The left track of a firefighting robot is covered by a side skirt with a window in its frame. This part closes the window and carries the skirt on the robot. The datum is the outer face of two support pads; x runs forward and z up from the window's centre.

- Each pad has two M10 threads: at x 281 and x −346, z 44 and −6 mm.
- The frame's inner face is 18 mm outward of the pads.
- The window is a six-sided hole, 1 mm inside the corners (477, −108), (520, −46), (425, 108) and the same three with both signs reversed.
- Bolt heads, 6.4 mm high, must not stand out beyond the frame.
- It bears the skirt's weight, about 6 kg, and knocks from rubble.
- 24 a year.

The pads sit 18 mm behind the frame, so the part is a shallow dish: a flat floor on the pads, with sloping sides that rise to the back of the frame. The depth also hides the bolt heads, which end about 10 mm below the frame's inner face.

It is laser-cut from 2 mm S235 and folded on six edges, cheap at 24 a year. Each side rises 16 mm over 24 mm, about 34°. These folds stiffen a panel over a metre long that is held at only four points.

The rim follows the six given corners, 1 mm outside the window's edge, so it lands behind the frame all round and can be welded there. Neighbouring sides meet with a narrow gap at the corners, which is welded too. Four 11 mm holes take the M10 bolts with 1 mm of play.

The part in build123d (millimetres):

```python
"""Left skirt floor, drawn where it sits on the robot: x forward, y outward, z up.
The pads' outer face lies at y = 625, and the window's centre at x = 15, z = 321."""

import math
from build123d import *

X, Y, Z = Vector(1, 0, 0), Vector(0, 1, 0), Vector(0, 0, 1)
CLEAR = {3: 3.4, 4: 4.5, 5: 5.5, 6: 6.6, 8: 9, 10: 11, 12: 13.5, 16: 17.5, 20: 22}
SKIN = 2
OUTRIGGER_XS = (296, -331)
OUTRIGGER_Z = 340
SKIRT_Y, SKIRT_RISE, SKIRT_CENTRE, SKIRT_BOLT_Z = 627, 16, (15, 321), 25
SKIRT_WINDOW = [(477, -108), (520, -46), (425, 108)]


def place(origin=(0, 0, 0), up=Z, ahead=None):
    """A location with its z along up and its x toward ahead."""
    up = Vector(up).normalized()
    ahead = Vector(ahead) if ahead else X if abs(up.X) < 0.9 else Y
    return Plane(Vector(origin), ahead - up * ahead.dot(up), up).location


def neighbours(points):
    return zip(points[-1:] + points[:-1], points, points[1:] + points[:1])


def rounds(d, spots, out, length, mode=Mode.ADD):
    """Cylinders that stand on the spots and rise along out."""
    with Locations(*[place(spot, out) for spot in spots]):
        Cylinder(d / 2, length, align=(Align.CENTER, Align.CENTER, Align.MIN), mode=mode)


def holes(d, spots, out, depth):
    """Holes with their mouths at the spots, in a face that looks along out."""
    rounds(d, spots, -out, depth, Mode.SUBTRACT)


def inset(points, steps, normal=Z):
    """A counter-clockwise polygon with each side moved inward by its step."""
    steps = steps if isinstance(steps, list) else [steps] * len(points)
    moved = []
    for k, (before, here, after) in enumerate(neighbours([Vector(p) for p in points])):
        a, b = (here - before).normalized(), (after - here).normalized()
        moved.append(here + (b * steps[k - 1] - a * steps[k]) / a.cross(b).dot(normal) * (1 if steps[k - 1] or steps[k] else 0))
    return moved


def facing(points):
    return sum((a.cross(b) for _, a, b in neighbours(points)), Vector()).normalized()


def folded(facets, t, out, radius=None, trim=0.0):
    """Sheet of thickness t, laid on flat facets. The first facet carries it on the side out; each further one is
    bent off the first before it that shares an edge. Other shared edges become weld seams; trim shortens free edges."""
    radius = radius or t
    facets = [[Vector(p) for p in facet] for facet in facets]
    if facing(facets[0]).dot(out) < 0:
        facets[0].reverse()
    sides = lambda facet: [(a, b) for _, a, b in neighbours(facet)]
    steps, bends = [[trim] * len(facet) for facet in facets], []
    for j in range(1, len(facets)):
        if any(side in sides(facets[i]) for i in range(j) for side in sides(facets[j])):
            facets[j].reverse()
        shared = [(i, sides(facets[i]).index((b, a)), n) for i in range(j) for n, (a, b) in enumerate(sides(facets[j])) if (b, a) in sides(facets[i])]
        for i, m, n in shared[1:]:
            steps[i][m] = steps[j][n] = 0.25
        i, m, n = shared[0]
        a, b = sides(facets[i])[m]
        turn = facing(facets[i]).cross(facing(facets[j])).dot(b - a)
        angle = math.copysign(facing(facets[i]).get_angle(facing(facets[j])), turn)
        reach = radius if angle > 0 else -radius - t
        steps[i][m] = steps[j][n] = reach * math.tan(math.radians(angle) / 2)
        bends.append((i, m, j, n, angle, reach))
    flats = [inset(facet, step, facing(facet)) for facet, step in zip(facets, steps)]
    solids = [Solid.extrude(Face(Wire.make_polygon(flat)), facing(facet) * t) for flat, facet in zip(flats, facets)]
    folds = {(i, m) for i, m, *_ in bends} | {(j, n) for _, _, j, n, *_ in bends}
    for i, m, j, n, angle, reach in bends:
        (a, b), (c, d), up = sides(flats[i])[m], sides(flats[j])[n], facing(facets[i])
        along = (b - a).normalized()
        relief = [t * ((i, (m + k) % len(flats[i])) in folds) for k in (-1, 1)]
        p, q = a + along * max(relief[0], (d - a).dot(along)), a + along * min((b - a).length - relief[1], (c - a).dot(along))
        edge = Face(Wire.make_polygon([p, q, q + up * t, p + up * t]))
        solids.append(Solid.revolve(edge, abs(angle), Axis(a - up * reach, along * math.copysign(1, angle))))
    return solids[0].fuse(*solids[1:]).clean() if bends else solids[0]


def tray(floor, rim):
    return [floor] + [[a, b, d, c] for (_, a, b), (_, c, d) in zip(neighbours(floor), neighbours(rim))]


def skirt_polygon(half, step, y):
    """The skirt's outline is point-symmetric about its centre."""
    corners = inset(half + [(-x, -z) for x, z in half], step)
    return [(SKIRT_CENTRE[0] + p.X, y, SKIRT_CENTRE[1] + p.Y) for p in corners]


with BuildPart() as floor:
    add(folded(tray(skirt_polygon(SKIRT_WINDOW, 24, SKIRT_Y), skirt_polygon(SKIRT_WINDOW, 0, SKIRT_Y + SKIRT_RISE)), SKIN, -Y))
    holes(CLEAR[10], [(x, SKIRT_Y, OUTRIGGER_Z + s * SKIRT_BOLT_Z) for x in OUTRIGGER_XS for s in (1, -1)], Y, SKIN)

result = floor.part
```
